In a robot's wrist, a hollow journal of 40 mm carries one ball bearing outside and another inside, and a single part has to keep both from creeping off its end. With the journal's end face as zero and outward positive, the outer bearing, 40 × 68 × 9, lies from −14 to −5 mm, and the inner one, 10 × 26 × 8, ends flush at 0. A shaft comes out through the middle with a pulley hub of 15 mm, and the pulley itself, 44.6 mm across, begins at 6.5 mm. The journal's end has three M3 threads on a 33 mm circle. A mitre gear pushes the inner bearing outward with about 12 N at peak; it all runs dry under a cover, and we build 250 wrists a year.

Both bearings can be held by one cap, because the face of one and the end of the journal are only 5 mm apart. I turn it from C45 bar, drill it and leave it bare.

A skirt 5 mm deep slips over the journal with a bore of 40.2 and bears on the outer bearing's inner ring. Its outside is 46, so it stays on that ring and off the seal. The disc has a 22 mm hole. It laps the 26 mm bearing by 2 mm all round, enough for 12 N, and leaves 3.5 mm round the turning hub.

The pulley limits the thickness. A disc of 2.5 mm with M3 heads 3 mm high ends at 5.5, so 1 mm of air remains.

CAD program (OpenSCAD, mm):

```openscad
// Bearing retainer.

$fn = 96;
eps = 0.01;

CLEAR = 3.4;  // M3
FORK_GAP = 45;
TRUNNION_SEAT = 37;
FORK_BEARING = [40, 68, 9];  // 16008-2RS
CARRIER_LIP = 2.5;

SHAFT_BEARING = [10, 26, 8];  // 6000, sealed on both sides
TRUNNION_L = 25;
JOURNAL_AT = FORK_GAP + CARRIER_LIP + 0.5 - TRUNNION_SEAT;
RETAINER_SCREWS = (FORK_BEARING[0] + SHAFT_BEARING[1]) / 2;  // pitch circle diameter
RETAINER_SKIRT = JOURNAL_AT + FORK_BEARING[2] - TRUNNION_L;
RETAINER_H = 2.5;

outer_r = (FORK_BEARING[0] + 6) / 2;
skirt_r = (FORK_BEARING[0] + 0.2) / 2;
bore_r = (SHAFT_BEARING[1] - 4) / 2;
edge = 0.3;

// The ring and its skirt, with a chamfer on each corner that stands out.
module ring() {
    rotate_extrude()
        polygon([
            // outside
            [outer_r - edge, RETAINER_SKIRT],
            [outer_r, RETAINER_SKIRT + edge],
            [outer_r, RETAINER_H - edge],
            [outer_r - edge, RETAINER_H],
            // inside
            [bore_r + edge, RETAINER_H],
            [bore_r, RETAINER_H - edge],
            [bore_r, edge],
            [bore_r + edge, 0],
            [skirt_r, 0],
            [skirt_r, RETAINER_SKIRT + edge],
            [skirt_r + edge, RETAINER_SKIRT]
        ]);
}

// Clearance holes, evenly spaced and straddling the x axis.
module screw_holes(count, pitch_d, d, through) {
    for (k = [0 : count - 1])
        rotate([0, 0, 180 / count + 360 * k / count])
            translate([pitch_d / 2, 0, -eps])
                cylinder(d = d, h = through + 2 * eps);
}

// locates the fork bearing and the bevel shaft
difference() {
    ring();
    screw_holes(3, RETAINER_SCREWS, CLEAR, RETAINER_H);
}
```
